- Upper half of a head that joins a leg to a horizontal cross member. The head slides along the member when its bolts are out and grips it when they are tight.
- Datum: the member's axis; x along it, y across, z up.
- Cross member: 40 mm square tube with 2 mm walls and 3 mm outer corner radius, powder coated.
- Three M8 bolts pass through along y, at x = -40, 0 and 40, z = 0.
- The lower half is an L in section. Its floor has its upper face at z = -20 and reaches y = 24.5. Its upright fills y = -25.5 to -20.5 and ends at z = 20.
- This part closes the top and the +y side. The finished opening is 41 × 41 mm, and the bolts must be able to draw the two sides together.
- Load: 345 Nm about y, either way, estimated for a pivot turn on concrete.
- Outdoor use, mud and rain.
- 120 a year.

Two sides of a square opening are an angle, so I saw this from 50 × 5 mm S235 angle and need no bending. Rolled angle has a 7 mm radius in its root, which would cut 0.6 mm into the member's 3 mm corner. The root is therefore milled out to a radius of 2 mm or less before welding; the model shows it sharp.

One flange lies over the tube with its underside at z = 21. The other stands at y = 20.5 and is milled so the part is 46 mm high. Its edge then lands on the lower half's floor at z = -20, where the two are welded into one section against the 345 Nm.

The top flange stays 1 mm above the lower half's upright. This slit is left unwelded, so the bolts can pull the sides onto the tube.

The length is 104 mm: 80 mm between the outer bolts and 12 mm beyond each. The three holes are 9 mm, normal clearance for M8. The weldment is powder coated against the weather.

The model, in build123d:

```python
"""Head cap, drawn upside down: half a turn about x brings it to its place on the cross member."""

from functools import cache
from build123d import *

CLEAR = {3: 3.4, 4: 4.5, 5: 5.5, 6: 6.6, 8: 9, 10: 11, 12: 13}  # ISO 273 clearance holes
TUBE = 40
WIDTH_PITCH = 40
SLEEVE, SLEEVE_WALL, SLEEVE_L = 50, 5, 104
SLEEVE_GAP = 1  # sleeve and cap are welded on a mandrel so much over the tube; a slit as wide stays open, so their bolts pinch the cross member
SLEEVE_W, CAP_TOP = SLEEVE + SLEEVE_GAP, SLEEVE / 2 + SLEEVE_GAP
CUT = Mode.SUBTRACT


def outline(corners, plane=Plane.XY):
    """A closed sketch through corners (x, y) or (x, y, radius)."""
    with BuildSketch(plane) as shape:
        Polygon(*[c[:2] for c in corners], align=None)
        for x, y, r in (c for c in corners if len(c) == 3):
            fillet(shape.vertices().sort_by_distance((x, y, 0))[0], r)
    return shape.sketch


def cross_holes(d, xs, ys=(-SLEEVE, SLEEVE)):
    """Holes along y through a tube that lies along x."""
    with Locations(*[(x, sum(ys) / 2, 0) for x in xs]):
        Cylinder(d / 2, ys[1] - ys[0], rotation=(90, 0, 0), mode=CUT)


SLEEVE_XS = [-WIDTH_PITCH, 0, WIDTH_PITCH]


def head_angle(heel):
    """Half of a leg's head: one flange is bolted to the cross member, and the back of the other lies heel from the bolts."""
    y, z, edge = -SLEEVE_W / 2, -heel, TUBE / 2
    with BuildPart() as angle:
        section = [(y, z), (y + SLEEVE, z), (y + SLEEVE, z + SLEEVE_WALL), (y + SLEEVE_WALL, z + SLEEVE_WALL), (y + SLEEVE_WALL, edge), (y, edge)]
        extrude(outline(section, Plane.YZ), SLEEVE_L / 2, both=True)
        cross_holes(CLEAR[8], SLEEVE_XS)
    return angle.part


@cache
def make_head_cap():
    return head_angle(CAP_TOP)


result = make_head_cap()
```
